A turning frame carries a large chamber door between two arms. Design the top plate of its welded box section.

Datum: the king pin's axis; x across, y toward the chamber.

- The king pin's sleeve, 200 outside, passes through at the datum.
- Two bearing pedestals stand on the arms. Each foot covers x 2350 to 2546 and y 705 to 1205, with M20 bolts at x 2398 and 2498, y 745 and 1165. Uplift: 120 kN each, at x 2395.
- Cylinder brackets, 150 x 180, are welded on at x ±2170, y 105.
- Keep clear of the door's rim (x ±2015, y 895 to 1245), its flange and the chamber behind (x ±2290, from y 1245).
- Keep clear of a cylinder 125 thick along x -2410, y -345 to 565.
- Nuts can't be reached from below.
- One a year.

The plate has to get round the door, so its outline is a wide U: a cross strip 370 deep at the king pin, and two arms that run back and step outward. The inner edge passes the door's rim at x 2030, 15 clear. Before the flange begins it steps out to 2330, 40 clear of flange and chamber. The outer edge stays at 2260 beside the slewing cylinder, and widens to 2560 only behind it, where the pedestals stand.

I cut it in one piece from S355 plate, 5120 x 1850, so no seam crosses the corners where the arms bend.

Thickness follows from the bolts. Nuts can't be reached, so the plate is tapped M20, and 20 thick gives one diameter of thread. The uplift acts in line with the inner pair of bolts, so I give each of them 60 kN. Over roughly 630 mm2 of thread that is 95 MPa of shear, which S355 carries. The threads are tapped after welding, which would otherwise pull them out of place. The sleeve's hole is 200.4, and the inner corners of the steps are rounded by 30.

The model, in build123d:

```python
"""Upper top plate. The king pin's axis, the brief's datum, lies at x 0, y -1305 here; z = 0 is the plate's underside."""

from build123d import *

FIT = 0.4  # play of slots and holes that are welded up
PLATE_T = 20
GIRDER_Y = (-1500, -1130)
KING_Y = -1305
KING_SLEEVE = 200
UPPER_HALF = 2175
ARM_X, ARM_Y, ARM_STEP = (2330, 2560), (-640, 350), -130
TRUNNION_Y = -350
PEDESTAL_X, PEDESTAL_W, PEDESTAL_BOLTS = 2350, 196, (100, 420)
STEEL = "structural steel S355"
YELLOW = "#e0c22a paint"
Z = Vector(0, 0, 1)
SIDES = (-1, 1)
PIECES = {}


def listed(entry):
    def note(make):
        folder = make.__name__.removeprefix("make_")
        PIECES[folder.replace("_", " ").capitalize()] = entry if "bought" in entry else {"folder": folder, **entry}
        return make

    return note


def made(material, finish, **more):
    return listed({"material": material, "finish": finish, **more})


def grid(w, h, z=0):
    return [(a * w / 2, b * h / 2, z) for a in SIDES for b in SIDES]


def both_sides(half):
    return half + [(-x, *rest) for x, *rest in half[::-1]]


def outline(points, cuts=(), holes=()):
    """A sketch through corners (x, y), (x, y, radius) or (x, y, -chamfer), less cut-outs and holes (x, y, d)."""
    with BuildSketch() as sketch:
        Polygon(*[p[:2] for p in points], align=None)
        for x, y, r in (p for p in points if len(p) == 3):
            (fillet if r > 0 else chamfer)(sketch.vertices().sort_by_distance((x, y, 0))[0], abs(r))
        if cuts:
            add([outline(cut) for cut in cuts], mode=Mode.SUBTRACT)
        for d in {h[2] for h in holes}:
            with Locations(*[h[:2] for h in holes if h[2] == d]):
                Circle(d / 2, mode=Mode.SUBTRACT)
    return sketch.sketch


def sized(places, d):
    return [(p[0], p[1], d) for p in places]


def pad(points, z0, z1, cuts=(), holes=(), mode=Mode.ADD):
    extrude(Pos(0, 0, z0) * outline(points, cuts, holes), amount=z1 - z0, dir=Z, mode=mode)


def plate(points, t, cuts=(), holes=()):
    with BuildPart() as piece:
        pad(points, 0, t, cuts, holes)
    return piece.part


UPPER_PLAN = both_sides([(UPPER_HALF, GIRDER_Y[0]), (UPPER_HALF, -1420), (2260, -1335), (2260, ARM_Y[0], 30), (ARM_X[1], ARM_Y[0]), (ARM_X[1], ARM_Y[1]),
                         (ARM_X[0], ARM_Y[1]), (ARM_X[0], ARM_STEP, 30), (2030, ARM_STEP), (2030, -750), (1620, GIRDER_Y[1])])
PEDESTAL_HOLES = [(PEDESTAL_X + PEDESTAL_W / 2 + x, TRUNNION_Y + y) for x, y, _ in grid(*PEDESTAL_BOLTS)]


@made(STEEL, YELLOW)
def make_upper_top_plate():
    return plate(UPPER_PLAN, PLATE_T, holes=[(0, KING_Y, KING_SLEEVE + FIT)] + sized(both_sides(PEDESTAL_HOLES), 20))


result = make_upper_top_plate()
```
